- Shelf at an underwater vehicle's port rear corner; turned half round, it serves the starboard front. 480 a year, in sea water.
- Datum: vehicle centreline x = 0, mid-length y = 0, in mm.
- Its outer edge meets a 10 mm plastic side plate at x = 165, its only fixed support.
- Below hangs a thruster: four M3 on a 19 mm square centred at (104, 145), turned 35°. It pushes 64 N, 51 mm below the shelf.
- Above: a housing cradle, one M4 at (84, 132), and a 10 mm cover post, at (98, 80) in the rear or (98, 97) in front. The post is screwed from both ends with M5 and must not turn.
- Cables tied below: two of 6.3 mm at (116, 74); one of 4 mm at (153, 123) and (134, 68).
- The mirror-image shelf shares the drawing and adds a tether anchor: two M6 at (85, 196) and (107, 196).

The shelf is a cantilever that lives in salt water and must accept many holes, so I rout it from 10 mm HDPE sheet, 100 × 155 mm. The thruster's moment is 64 N × 51 mm = 3.3 N m. Over the full outer edge (155 × 10²/6 = 2,583 mm³) that is only 1.3 MPa.

The joint to the side plate matters more. Threads in HDPE would strip, so two M5 screws enter the edge and pull on square nuts in pockets, with 7 mm of plastic in front. Each pocket has a 1.5 mm floor that holds its nut on the screw's axis. Two 5 mm dowels, 12 mm deep and 26 mm apart, take the shear.

Each post position gets a 9.9 mm socket, 5 mm deep. A knurled 10 mm foot pressed into it cannot turn. The two sockets leave 7.1 mm between them, so one plate serves both corners. Pairs of 4 mm holes take the cable ties. The M6 holes stay in this hand too, unused.

The part in CadQuery (millimetres):

```python
"""Support plate. Drawn for the port quarter; turned round, it serves the starboard bow."""

import cadquery as cq

SIDES = (1, -1)  # port, starboard
CORNERS = [(1, -1), (1, 1), (-1, 1), (-1, -1)]
CLEAR = {2: 2.4, 2.5: 2.9, 3: 3.4, 4: 4.5, 5: 5.5, 6: 6.6, 10: 10.2, 24: 24.2}  # clearance holes
PLATE = 10
SIDE_IN = 165
DECK_IN, DECK_FROM, DECK_TO, DECK_CORNER = 65, 60, 215, 18
DECK_SCREWS_Y, DECK_DOWELS_Y = (96, 150), (110, 136)
DOWEL = (5, 20)
DOWEL_DEEP = 12
NUT_WALL, NUT_POCKET, NUT_RELIEF, EDGE_HOLE_DEPTH = 7, (4.4, 8.3), 2, 18  # for a square nut M5
NUT_FLOOR, SQUARE_NUT = 1.5, (8, 4)  # the pocket's floor holds the nut on its screw's axis
BOLT_HIGH = NUT_FLOOR + SQUARE_NUT[0] / 2
TIE_AT = (116, 74)
TIE_TURN = -30
TIE_PITCH = 16
TIE_HOLE = 4
LAMP_TIES, LAMP_TIE_PITCH = [((153, 123), 0), ((134, 68), -20)], 7.5  # place and turn of the ties of a lower lamp's cable
RELIEF_GRID = [side - 0.65 * NUT_RELIEF for side in NUT_POCKET]
THIMBLE_AT = (96, 196)
THIMBLE_SCREW_R = 11
POST_X = 98
POSTS_Y = (-97, 80)
POST_SOCKET_D, POST_FOOT = 9.9, 5  # each post's knurled foot is pressed into its support plate, so it does not turn with the cover's screw
CLAMP_Y = 132
CRADLE_HOLE_X = 84
FOOT_PITCH = 19
LEVEL_AT, LEVEL_ANGLE = (104, 145), 35  # the foot's middle, and degrees off the long axis


def on_top(at=(0, 0), turn=0):
    """The plate's upper face, with its origin at a place and turned."""
    return cq.Workplane("XY", origin=(*at, PLATE)).transformed(rotate=(0, 0, turn))


def nut_pockets(places):
    """What is cut from a plate on z = 0 for its square nuts: each pocket has a floor, and a relief drilled through in each corner."""
    reliefs = [(x + a * RELIEF_GRID[0] / 2, y + b * RELIEF_GRID[1] / 2) for x, y in places for a, b in CORNERS]
    pockets = (
        cq.Workplane("XY", origin=(0, 0, NUT_FLOOR))
        .pushPoints(places)
        .box(*NUT_POCKET, PLATE - NUT_FLOOR, centered=(True, True, False))
    )
    return pockets.union(cq.Workplane("XY").pushPoints(reliefs).circle(NUT_RELIEF / 2).extrude(PLATE))


NUT_X = SIDE_IN - NUT_WALL - NUT_POCKET[0] / 2
DECK_EDGE_HOLES = [(y, BOLT_HIGH, CLEAR[5], EDGE_HOLE_DEPTH) for y in DECK_SCREWS_Y] + [(y, PLATE / 2, DOWEL[0], DOWEL_DEEP) for y in DECK_DOWELS_Y]
FOOT_HOLES = [(a * FOOT_PITCH / 2, b * FOOT_PITCH / 2) for a, b in CORNERS]
THIMBLE_SCREWS = [(s * THIMBLE_SCREW_R, 0) for s in SIDES]

plate = (
    cq.Workplane("XY", origin=(DECK_IN, DECK_FROM, 0))
    .box(SIDE_IN - DECK_IN, DECK_TO - DECK_FROM, PLATE, centered=False)
    .edges("|Z and <X")
    .fillet(DECK_CORNER)
    .copyWorkplane(on_top(LEVEL_AT, LEVEL_ANGLE))
    .pushPoints(FOOT_HOLES)
    .hole(CLEAR[3])
    .copyWorkplane(on_top())
    .pushPoints([(CRADLE_HOLE_X, CLAMP_Y)])
    .hole(CLEAR[4])
    .copyWorkplane(on_top(THIMBLE_AT))
    .pushPoints(THIMBLE_SCREWS)
    .hole(CLEAR[6])
)
for at, turn, pitch in [(TIE_AT, TIE_TURN, TIE_PITCH), *[(*tie, LAMP_TIE_PITCH) for tie in LAMP_TIES]]:
    plate = plate.copyWorkplane(on_top(at, turn)).pushPoints([(-pitch / 2, 0), (pitch / 2, 0)]).hole(TIE_HOLE)
plate = (
    plate.copyWorkplane(on_top())
    .pushPoints([(POST_X, abs(y)) for y in POSTS_Y])
    .cboreHole(CLEAR[5], POST_SOCKET_D, POST_FOOT)
    .cut(nut_pockets([(NUT_X, y) for y in DECK_SCREWS_Y]))
)
for y, z, d, deep in DECK_EDGE_HOLES:
    plate = plate.cut(cq.Workplane("YZ", origin=(SIDE_IN, y, z)).circle(d / 2).extrude(-deep))

result = plate
```
